A fingertip pushes this piece to the left to free the handle of a drive tray; a coil spring returns it. UL 94 V-0, 300,000 a year.

Datum: tray middle (x, right positive), housing's rear face (y, forward negative), underside (z). In mm:
- It slides between housing plates at z 2.2 and 14.6, goes in from the front and must stay in. The left end wall is at x -34.7. Each plate has a slot for a barb, from y -3.7 to the rear: x -24.3 to -18.9 in the lower, x -28.9 to -18.9 in the upper.
- Room in front of the housing (y -12): x -36.3 to -16.4, forward to y -19, z 0 to 17.
- The shut handle's nose ends at x -18.2, front face y -11.35, z 2.4 to 14.4. It arrives from the front and must push the latch aside by itself. A half-shut handle must not stay put.
- The housing's screw boss fills x -35.5 to -29.4, z 10.1 to 15.7, behind y -6.
- Spring: 3.6 across, axis y -2.2, z 7, giving 1.5 to 3.6 N.
- Two light guides at x -27.45 and -25.35, z 3.25, must show in front. They move with this piece: their noses, 1.32 mm square and 1.4 mm over the crush ribs, are pressed into it from behind.
- Push: 30 N.

The nose must be held, then freed by a short push. The catch bar overlaps it by 1.5 mm, and 2.2 mm of travel clears it by 0.7 mm. A 35° ramp on the bar turns the closing nose into sideways movement. It runs to 0.2 mm from the catch's rear edge, so there is almost no flat on which a half-shut handle could rest.

The piece is PC-ABS V0, injection moulded, with two slides for the barbs. In front, a hollow takes the fingertip and a post at its left takes the push. Behind, a wall with two runners guides it, and the runners' ends meet the housing wall after 2.2 mm. The wall is cut away to pass under the screw boss.

Two snap arms, 1.6 mm thick, keep it in. Their barbs catch in the plates' slots, whose right ends also stop the returning piece. Fitting bends each about 0.75 mm over 8.5 mm: 1.5 × 1.6 × 0.75 / 8.5² = 2.5% strain, once only, and to be tested.

Two 1.3 mm square holes through the sill grip the guides' noses and show the lamps.

The part in FreeCAD (millimetres):

```python
"""Latch."""

from math import radians, tan
import FreeCAD as App
import Part
from FreeCAD import Vector

HALF, HEIGHT = 36.3, 16.8
DRAFT = 0.5
PLAY = 0.2
LAMP_X = [-27.45, -25.35]
LAMP_Z = 3.25
LAMP = 1.3
LAMP_R = 0.35
DEPTH = 12
PLATE = 2.2
WALL = 1.6
EDGE = 0.25
TRAVEL = 2.2  # of the latch
ROOM_X, ROOM_H = HALF - WALL, HEIGHT - 2 * PLATE
GRILLE_Y = -6
FACE_LOW, FACE_H = 0.1, HEIGHT - 0.2
BODY_LOW, BODY_H = PLATE + PLAY, ROOM_H - 2 * PLAY
LATCH_X, LATCH_FRONT, LATCH_BACK = (-33.8, -16.7), -14, -DEPTH - 0.1
POST_W, POST_Y, FINGER_X = 2.7, -15.8, -28.9
SILL, LINTEL = (3.3, 5), (13.9, 13)
CATCH_W, CATCH_Y = 1.8, (-13.2, -11.7)
RAMP_Y, RAMP_ANGLE = CATCH_Y[1] - PLAY, 35  # runs up to the catch's edge, so that the handle either clicks or springs back
RUNNER_T, RUNNER_END, ROOF_X, ROOF_Z = 1.3, -0.4, -23.1, 4.5  # the roof clears the light guides' gates
WALL_STEP = (GRILLE_Y - 0.3, 9.7)  # the latch's wall passes under the corner boss
ARM_X, ARM_T, ARM_END, BARB_Y, BARB_H, BARB_LAND = -18.9, 1.6, -1, -3.6, 0.95, 0.5
ARMS = [(BODY_LOW, -1, 3), (BODY_LOW + BODY_H, 1, 7.6)]  # snap arms: outer face, the way its barb points, width
COIL_D = 3.6
COIL_Y = -2.2
COIL_Z = 7
COIL_SEAT = 0.45
COIL_X = (-ROOM_X - COIL_SEAT, FINGER_X - WALL + COIL_SEAT)


def drafted(x0, x1, z0, z1, end):
    """A block from the latch's back plane to y = end, where the draft has narrowed it."""
    d = abs(end - LATCH_BACK) * tan(radians(DRAFT))
    if end < LATCH_BACK:
        return Part.makeWedge(x0 + d, end, z0 + d, z0, x0, x1 - d, LATCH_BACK, z1 - d, z1, x1)
    return Part.makeWedge(x0, LATCH_BACK, z0, z0 + d, x0 + d, x1, end, z1, z1 - d, x1 - d)


def prism(points, direction):
    """A polygon, extruded."""
    return Part.Face(Part.makePolygon(points + points[:1])).extrude(direction)


def side_prism(x, points, width):
    """A y-z outline at x, extruded along x."""
    return prism([Vector(x, y, z) for y, z in points], Vector(width, 0, 0))


def plan_prism(z, points, height):
    """An x-y outline at z, extruded upward."""
    return prism([Vector(x, y, z) for x, y in points], Vector(0, 0, height))


def coil_seat(x, depth):
    """A pocket for one end of the latch spring, open to the rear."""
    r = (COIL_D + PLAY) / 2
    top, bottom = Vector(x, COIL_Y, COIL_Z + r), Vector(x, COIL_Y, COIL_Z - r)
    arc = Part.Arc(top, Vector(x, COIL_Y - r, COIL_Z), bottom).toShape()
    sides = Part.makePolygon([bottom, Vector(x, 0, COIL_Z - r), Vector(x, 0, COIL_Z + r), top])
    return Part.Face(Part.Wire([arc] + sides.Edges)).extrude(Vector(depth, 0, 0))


left, right = LATCH_X
low, high = BODY_LOW, BODY_LOW + BODY_H

latch = drafted(left, right, FACE_LOW, FACE_LOW + FACE_H, POST_Y)

# finger hollow
hollow = side_prism(
    right,
    [(POST_Y, 0), (LATCH_FRONT, 0), (LATCH_FRONT, SILL[0]), (LATCH_BACK, SILL[1]), (LATCH_BACK, LINTEL[1]),
     (LATCH_FRONT, LINTEL[0]), (LATCH_FRONT, HEIGHT), (POST_Y, HEIGHT)],
    left - right,
)
hollow = hollow.common(plan_prism(
    0,
    [(left + POST_W, POST_Y), (right, POST_Y), (right, LATCH_BACK), (FINGER_X, LATCH_BACK)],
    HEIGHT,
))
latch = latch.cut(hollow)
post_end = min(latch.Faces, key=lambda f: f.CenterOfMass.y)
latch = latch.makeFillet(EDGE, post_end.Edges)

# the bar that holds the handle's nose
latch = latch.fuse(
    Part.makeBox(CATCH_W, CATCH_Y[1] - CATCH_Y[0], BODY_H, Vector(right - CATCH_W, CATCH_Y[0], low))
)

# ramp
latch = latch.cut(plan_prism(
    PLATE,
    [(right, RAMP_Y), (right + (POST_Y - RAMP_Y) * tan(radians(RAMP_ANGLE)), POST_Y), (right, POST_Y)],
    ROOM_H,
))

# wall, runners and the roof over the light guides
for corners in [
    (FINGER_X - WALL, FINGER_X, low, high),
    (TRAVEL - ROOM_X, FINGER_X, low, low + RUNNER_T),
    (TRAVEL - ROOM_X, FINGER_X, high - RUNNER_T, high),
    (FINGER_X - WALL / 2, ROOF_X, ROOF_Z, ROOF_Z + RUNNER_T),
    (ROOF_X - RUNNER_T, ROOF_X, low, ROOF_Z + RUNNER_T),
]:
    latch = latch.fuse(drafted(*corners, RUNNER_END)).removeSplitter()

step_y, step_z = WALL_STEP
latch = latch.cut(side_prism(
    left,
    [(step_y, step_z), (0, step_z + step_y * tan(radians(DRAFT))), (0, HEIGHT), (step_y, HEIGHT)],
    FINGER_X - left,
))

for z, up, width in ARMS:
    latch = latch.fuse(side_prism(
        ARM_X,
        [(LATCH_BACK, z), (BARB_Y, z), (BARB_Y, z + up * BARB_H), (BARB_Y + BARB_LAND, z + up * BARB_H),
         (ARM_END, z - up * PLAY), (ARM_END, z - up * (ARM_T - PLAY / 2)), (LATCH_BACK, z - up * ARM_T)],
        -width,
    ))

latch = latch.cut(coil_seat(COIL_X[1], -COIL_SEAT))

for x in LAMP_X:
    lamp = Part.makeBox(LAMP, LATCH_BACK - LATCH_FRONT, LAMP, Vector(x - LAMP / 2, LATCH_FRONT, LAMP_Z - LAMP / 2))
    corner_edges = [e for e in lamp.Edges if abs(e.tangentAt(e.FirstParameter).y) > 0.9]
    latch = latch.cut(lamp.makeFillet(LAMP_R, corner_edges))

result = latch.removeSplitter()
Part.show(result)
```
